Solder wire comes off a reel and must enter a pair of feed rollers on a fixed line; this part leads it there. It mounts in a 2 mm steel ear with a reamed 9 mm hole, 43 mm before the rollers' nip, and is held by an M8 nut on the roller side. The wire is 1.0 mm, at times 0.5 to 1.2, soft and easily scraped. It leaves the reel about 100 mm behind the ear and wanders up to 30 mm to either side as the reel unwinds. The rollers pull the wire through with a few newtons, and push it back 2.5 mm after each joint. 300 are needed a year.

Soft solder must not be scraped, so the guide is acetal, which is smooth and turns well from bar; a mould would not pay at 300 a year.

The wire can arrive at nearly 20 degrees to the line. The mouth is therefore an 8 mm funnel with walls at 30 degrees, steeper than the wire ever comes in. It narrows to a 1.5 mm bore, which passes 1.2 mm wire, and the bore widens to 1.6 halfway, so a cut end meets no step.

A shoulder 8.95 across and 1.8 long centres the guide in the reamed hole; being shorter than the ear's 2 mm, it lets the nut clamp the 12 mm head tight. The nose tapers to 3.2 mm and ends 17 mm before the nip.

CAD program (build123d, mm):

```python
"""Inlet guide. The wire runs from its head to its nose, and the bore widens on the way."""

import math
from build123d import *

SLIP = 0.05
FUNNEL_ANGLE = 60
GUIDE_HEAD_D, GUIDE_HEAD_L, GUIDE_THREAD, GUIDE_D, GUIDE_CONE, GUIDE_NOSE = 12, 8, 11, 6.4, 8, 3.2
GUIDE_SEAT, GUIDE_SEAT_L = 9, 1.8  # a shoulder centres each guide in its reamed ear
INLET_L, INLET_FUNNEL, INLET_BORES = 26, 8, (1.5, 1.6)
UP = (0, 0, 1)
DOWN = (0, 0, -1)
RIGHT = (1, 0, 0)
BACK = (0, 1, 0)
CUT, ON_BASE = Mode.SUBTRACT, (Align.CENTER, Align.CENTER, Align.MIN)


def at(x, y, z, way=UP, x_dir=None):
    """A place whose z axis points along way."""
    return Location(Plane((x, y, z), x_dir=x_dir or (BACK if abs(Vector(way).X) > 0.9 else RIGHT), z_dir=way))


def rods(points, way, d, length, mode=Mode.ADD):
    with Locations(*[at(*p, way) for p in points]):
        Cylinder(d / 2, length, align=ON_BASE, mode=mode)


def drilled(points, way, d, depth, lead_in=0):
    rods(points, way, d, depth, CUT)
    if lead_in:
        with Locations(*[at(*p, way) for p in points]):
            Cone(d / 2 + lead_in, d / 2, lead_in, align=ON_BASE, mode=CUT)


def funnel(point, way, mouth, bore):
    """A steep lead for the solder wire's cut end."""
    with Locations(at(*point, way)):
        Cone(mouth / 2, bore / 2, (mouth - bore) / 2 / math.tan(math.radians(FUNNEL_ANGLE / 2)), align=ON_BASE, mode=CUT)


def turned(*profile, mode=Mode.ADD):
    """A round body about z from (diameter, z) corners."""
    with BuildSketch(Plane.XZ) as section:
        Polygon(*[(d / 2, z) for d, z in profile], align=None)
    revolve(section.sketch, Axis.Z, mode=mode)


def wire_guide(length):
    seat = GUIDE_SEAT - SLIP
    turned((0, -GUIDE_HEAD_L), (GUIDE_HEAD_D - 1, -GUIDE_HEAD_L), (GUIDE_HEAD_D, 0.5 - GUIDE_HEAD_L), (GUIDE_HEAD_D, 0), (seat, 0), (seat, GUIDE_SEAT_L - 0.2), (seat - 0.4, GUIDE_SEAT_L),
           (GUIDE_D, GUIDE_SEAT_L), (GUIDE_D, GUIDE_SEAT_L + 2), (8, GUIDE_SEAT_L + 2), (8, GUIDE_THREAD - 0.8), (GUIDE_D, GUIDE_THREAD),
           (GUIDE_D, length - GUIDE_CONE), (GUIDE_NOSE, length), (0, length))


with BuildPart() as guide:
    wire_guide(INLET_L)
    funnel((0, 0, -GUIDE_HEAD_L), UP, INLET_FUNNEL, INLET_BORES[0])
    drilled([(0, 0, -GUIDE_HEAD_L)], UP, INLET_BORES[0], GUIDE_HEAD_L + INLET_L)
    drilled([(0, 0, INLET_L)], DOWN, INLET_BORES[1], (GUIDE_HEAD_L + INLET_L) / 2)

result = guide.part
```
